- Hangs the turning part of a camera head in two ball bearings, with cables through its middle.
- Datum: the pan axis and the top of the yoke's bridge; heights upward.
- Bridge: 10 mm thick, 40 mm bore, four M5 threads on a 56 mm circle. An 8 mm gear with the same bore and hole circle lies on it and is clamped by this part.
- Bearings 40 x 62 x 12 mm, at 22 to 34 and 46 to 58 mm, with a loose 12 mm spacer between their inner rings. The inner rings may be touched up to 45 mm diameter. They must slide on, and are clamped by an M40 x 1.5 nut from above.
- Above the nut's thread, an encoder disc with a 36 mm bore sits at 71 to 78 mm.
- A 22 mm slip ring hangs in the bore from above.
- Load: 450 N sideways, 110 mm below the datum.
- Damp air. Two a year.

One turned piece keeps gear, bearings and encoder on a single axis. Stainless 303 machines well and won't rust where the bearings slide on.

From below:

- A 40 mm spigot reaches 4 mm into the bridge and centres both yoke and gear.
- A flange of 68 mm, 5 mm thick, clamps the gear with four M5 screws.
- A 45 mm shoulder carries the lower inner ring and keeps clear of the seal and outer ring.
- The 40 mm seat runs on through both bearings to the nut's thread, and a step of just under 36 mm takes the encoder disc.

The seat is drawn at 39.98 mm and turned to 39.975 to 39.985 mm, the lower part of g6. A bearing's bore may be up to 0.012 mm under 40, so on a seat of 40.00 mm the rings could bind instead of sliding on, and the top of g6, 39.991 mm, is still 0.003 mm too big for the tightest. This seat leaves them 0.003 to 0.025 mm of play.

The bore is 26 mm, 2 mm all round the slip ring. It costs little strength: at the shoulder the load gives 450 N x 132 mm = 59 N m, and 59,400 / 5,160 mm³ is 12 MPa. Stiffness and bearing size rule here, not stress.

The part in OpenSCAD (millimetres):

```openscad
// Pan shaft. Z runs up the pan axis, from 188 below the top of the yoke's bridge.

$fn = 180;
eps = 0.01;

BRIDGE_TOP = 188;
GEAR_T = 8;
PAN_BEARINGS_Z = [210, 234];
PAN_PCD = 56;
PAN_SHOULDERS = [22.5, 28.5];
PAN_FLANGE_Z = BRIDGE_TOP + GEAR_T;
PAN_FLANGE_TOP = 201;
PAN_THREAD = [247, 259];
PAN_SHAFT = [
    [13, 184, 1],
    [19.98, 184, 0.5],
    [19.98, PAN_FLANGE_Z],
    [34, PAN_FLANGE_Z, 0.5],
    [34, PAN_FLANGE_TOP, 0.5],
    [PAN_SHOULDERS[0], PAN_FLANGE_TOP],
    [PAN_SHOULDERS[0], PAN_BEARINGS_Z[0]],
    [19.99, PAN_BEARINGS_Z[0]],  // the seat is turned to 39.975 to 39.985, so that the inner rings slide on
    [19.99, PAN_THREAD[1], 1],
    [17.98, PAN_THREAD[1]],
    [17.98, 266, 0.3],
    [13, 266, 0.5]
];
CLEAR_M5 = 5.5;

module circle_of(count, pcd, z = 0, start = 0) {
    for (k = [0 : count - 1])
        rotate([0, 0, start + k * 360 / count])
            translate([pcd / 2, 0, z])
                children();
}

// A through hole, down from the origin.
module drill(d, depth) {
    translate([0, 0, -depth - eps])
        cylinder(d = d, h = depth + 2 * eps);
}

// A lathe profile of [radius, z] or [radius, z, chamfer], with its chamfers drawn out.
function chamfered(profile) =
    let (n = len(profile))
    [
        for (i = [0 : n - 1])
            let (
                here = profile[i],
                corner = [here[0], here[1]],
                before = profile[(i + n - 1) % n],
                after = profile[(i + 1) % n]
            )
            each len(here) > 2
                ? [
                    for (p = [before, after])
                        let (along = [p[0], p[1]] - corner)
                        corner + along / norm(along) * here[2]
                ]
                : [corner]
    ];

difference() {
    rotate_extrude()
        polygon(chamfered(PAN_SHAFT));
    circle_of(4, PAN_PCD, PAN_FLANGE_TOP, 45)
        drill(CLEAR_M5, PAN_FLANGE_TOP - PAN_FLANGE_Z);
}
```
